A hand screw that sets the pressure of a gas regulator by pushing on a spring button.

- Datum: the outer end of the bonnet, measured inward.
- Thread in the bonnet: Tr12 × 2 from 0 to 10.3 mm, then a clear 17 mm bore.
- Button: has a 118° conical dimple, 9 mm across, apex at 19.2 mm when the setting starts. It doesn't turn.
- Travel: 16 mm inward from there to the highest setting, where the screw must stop by itself on the bonnet; 2 mm outward to a slack stop. It mustn't fall out in normal use.
- Loads: 238 N along the axis, 4 N m from a rough hand.
- Turned in welding gloves, outdoors.
- Needed: 10,000 a year.

Wings suit a gloved hand, and at this volume I forge wings and shank in one piece of CW617N brass, parted in the plane of the wings. They span 50 mm and are 13 mm high and 5 mm thick. The shank is then turned and threaded.

A 13 mm collar sits below the thread, 16 mm short of the bonnet when setting starts, so it lands on the bonnet's end after eight turns. Next to it the thread runs out into a 9.4 mm relief. This is the weakest section between wings and thread: 4 N m gives 25 MPa.

The tip is a 4.5 mm radius ball, which centres itself in the dimple and rubs on a small circle. Its sides are turned down to 8 mm and carry a steel ring nut, which meets the bonnet's thread end after the slack turn. A standard circlip there, forced backward, gives way at an estimated 2 N m, short of the 4 asked. The nut is M8 × 1 left-hand, 14 mm across and 3 mm thick, with notches for a spanner. It goes on from inside the bonnet, against a 9 mm shoulder, is set with threadlocker, and clears the button by 1.2 mm. Turning back tightens this nut; 4 N m loads it with about 2.6 kN. That puts 78 MPa on the 6.5 mm relief behind its thread, and the two turns of thread that hold it in the brass shear at about 6 kN.

The model, in CadQuery, draws the nut's thread plain, at its full 8 mm:

```python
"""T-screw. The collar on its neck stops on the bonnet at the highest setting; a ring nut on its tip keeps it in.

z runs inward from the outer edge of the wings. When the setting starts, the bonnet's outer end is at z = 35.
RIM_Z is a plane 55 mm inward of that end, and BUTTON_Z is the button's face, measured from this plane.
"""

from math import radians, sin, sqrt, tan
import cadquery as cq

SCREW_M = (12, 2)
SCREW_ROOT = 9.5
SCREW_TOOL = 0.65
RIM_Z = 90
BUTTON_Z = -38.5
DIMPLE_D = 9
WING_SPAN, WING_H, WING_T, HUB_D, NECK_D, NECK_L = 50, 13, 5, 11.5, 11, 6
BALL_R = 4.5
RELIEF_W = 2
STOP_D = 13
NUT_D, NUT_Z, NUT_RELIEF_D, NUT_RELIEF_W, SHOULDER_L = 8, 47.3, 6.5, 1, 1.1  # ring nut M8 x 1 left-hand, 3 thick
DIMPLE_H = DIMPLE_D / 2 / tan(radians(59))
BALL_Z = RIM_Z + BUTTON_Z + DIMPLE_H - BALL_R / sin(radians(59))
NECK_Z = WING_H + NECK_L
SCREW_START = NECK_Z + RELIEF_W / 2  # the middle of each groove, on the piece's +x side


def helix(body, floor_d, mouth_d, start, turns):
    """Cuts the right-hand groove of the T-screw's thread, upward from start."""
    lead, floor, mouth = SCREW_M[1], floor_d / 2, mouth_d / 2
    narrow, wide = SCREW_TOOL / 2, SCREW_TOOL / 2 + abs(mouth - floor) * tan(radians(15))
    path = cq.Workplane(obj=cq.Wire.makeHelix(lead, lead, floor))
    turn = (
        cq.Workplane("XZ")
        .polyline([(floor, -narrow), (mouth, -wide), (mouth, wide), (floor, narrow)])
        .close()
        .sweep(path, isFrenet=True)
    )
    for k in range(turns):
        body = body.cut(turn.translate((0, 0, start + k * lead)))
    return body


threaded = True

end = NUT_Z - SHOULDER_L

wings = (
    cq.Workplane("XZ")
    .center(0, WING_H / 2)
    .slot2D(WING_SPAN, WING_H)
    .extrude(WING_T / 2, both=True, taper=5)
    .faces("|Y")
    .edges()
    .fillet(1.2)
)

shaft = (
    cq.Workplane("XZ")
    # hub, neck and collar
    .moveTo(0, 0.1)
    .lineTo(HUB_D / 2, 0.6)
    .lineTo(HUB_D / 2, WING_H)
    .lineTo(NECK_D / 2, WING_H + 0.5)
    .lineTo(NECK_D / 2, NECK_Z - 2)
    .lineTo(STOP_D / 2, NECK_Z - 1)
    .lineTo(STOP_D / 2, NECK_Z)
    # relief and shank
    .lineTo((SCREW_ROOT - 0.1) / 2, NECK_Z)
    .lineTo((SCREW_ROOT - 0.1) / 2, NECK_Z + RELIEF_W)
    .lineTo(SCREW_M[0] / 2, NECK_Z + RELIEF_W)
    .lineTo(SCREW_M[0] / 2, end - (SCREW_M[0] / 2 - BALL_R))
    .lineTo(BALL_R, end)
    # shoulder, relief and thread for the ring nut
    .lineTo(BALL_R, NUT_Z)
    .lineTo(NUT_RELIEF_D / 2, NUT_Z)
    .lineTo(NUT_RELIEF_D / 2, NUT_Z + NUT_RELIEF_W)
    .lineTo(NUT_D / 2, NUT_Z + NUT_RELIEF_W)
    # ball, its sides turned down to the thread
    .lineTo(NUT_D / 2, BALL_Z + sqrt(BALL_R**2 - (NUT_D / 2) ** 2))
    .threePointArc((BALL_R / sqrt(2), BALL_Z + BALL_R / sqrt(2)), (0, BALL_Z + BALL_R))
    .close()
    .revolve(360, (0, 0, 0), (0, 1, 0))
    .edges("%CIRCLE")
    .edges("<Z")
    .fillet(1)
)

screw = wings.union(shaft)
if threaded:
    screw = helix(screw, SCREW_ROOT, SCREW_M[0] + 0.2, SCREW_START, 14)

result = screw
```
